- Joins the square tube of a lifting arm to the two plates that hold its elbow pin; one on each side.
- From the elbow's axis, and heights from the centre line of the arm's inner half: tube 100 × 100 mm, from 180 mm outward, heights −44 to 56. Upper plate's underside at 72, reaching to 415 mm. Lower plate's top at −106, reaching to 365 mm. Both plates are 120 mm wide.
- A brake bolt's head reaches out to 157 mm and needs a spanner from the side.
- At full fold a polyurethane bumper strikes the outer face about 190 mm out, at height 0.
- Worst bending, with a snagged hook: 4 kNm on each side.
- 400 a year. Indoors, painted.

Tube and elbow plates don't meet anywhere, so something has to span from one to the other. A flat plate against each wall of the tube does it, with plain fillet welds at the tube. At 10 mm thick it also fills the step from the 100 mm tube to the 120 mm plates.

That makes it flush with the edges of the elbow plates, and there a square edge can't be welded properly: outside there is no ledge for a fillet, and inside the tube leaves only 16 mm above it and 62 mm below for a torch. So its upper and lower edges have a 6 mm bevel at 45° on the outer face, ground after the laser, and are welded from outside. That makes a left and a right plate; the program draws the right one, as seen from the elbow. The weld then carries 4 kNm / 178 mm = 22.5 kN along at least 195 mm; even a 4 mm throat sees only 29 MPa.

It takes the whole 178 mm between the plates. Then 4 kNm / 52.8 cm³ gives 76 MPa, or 80 if the weld metal in the bevels isn't counted, low enough for welded S355.

The rear edge stands at 170 mm. That keeps the brake bolt open to a spanner and still puts metal behind the bumper. The front edge is at 415 mm, so the plate overlaps the tube by 235 mm and the weld is long. Below, the corner is cut off from the lower plate's end up to the tube's underside, with a 20 mm radius where it arrives. The profile is cut by laser.

The part in CadQuery (millimetres):

```python
"""Right fork side, drawn lying flat: x runs outward from the elbow's axis, y is the height, z the thickness, with the outer face on top. The left one is its mirror image."""

import cadquery as cq

FORK_BELOW = -106
FORK_ABOVE = 72
FORK_BACK = 170
FORK_FRONT = 415
FORK_CHIN = 365
FORK_SIDE_T = 10
FORK_BEVEL = 6  # for the welds to the elbow plates, whose edges are flush with the outer face
OUTER_W = 100
OUTER_Z = 6
OUTER_UNDER = OUTER_Z - OUTER_W / 2

side = (
    cq.Workplane("XY")
    .polyline([
        (FORK_BACK, FORK_BELOW),
        (FORK_CHIN, FORK_BELOW),
        (FORK_FRONT, OUTER_UNDER),
        (FORK_FRONT, FORK_ABOVE),
        (FORK_BACK, FORK_ABOVE),
    ])
    .close()
    .extrude(FORK_SIDE_T)
    .edges("|Z")
    .edges(cq.selectors.NearestToPointSelector((FORK_FRONT, OUTER_UNDER, FORK_SIDE_T / 2)))
    .fillet(20)
)

# the bevels, at 45°
bevelled = (
    cq.Workplane("YZ", origin=(FORK_BACK, 0, 0))
    .polyline([
        (FORK_BELOW, 0),
        (FORK_ABOVE, 0),
        (FORK_ABOVE, FORK_SIDE_T - FORK_BEVEL),
        (FORK_ABOVE - FORK_BEVEL, FORK_SIDE_T),
        (FORK_BELOW + FORK_BEVEL, FORK_SIDE_T),
        (FORK_BELOW, FORK_SIDE_T - FORK_BEVEL),
    ])
    .close()
    .extrude(FORK_FRONT - FORK_BACK)
)

result = side.intersect(bevelled)
```
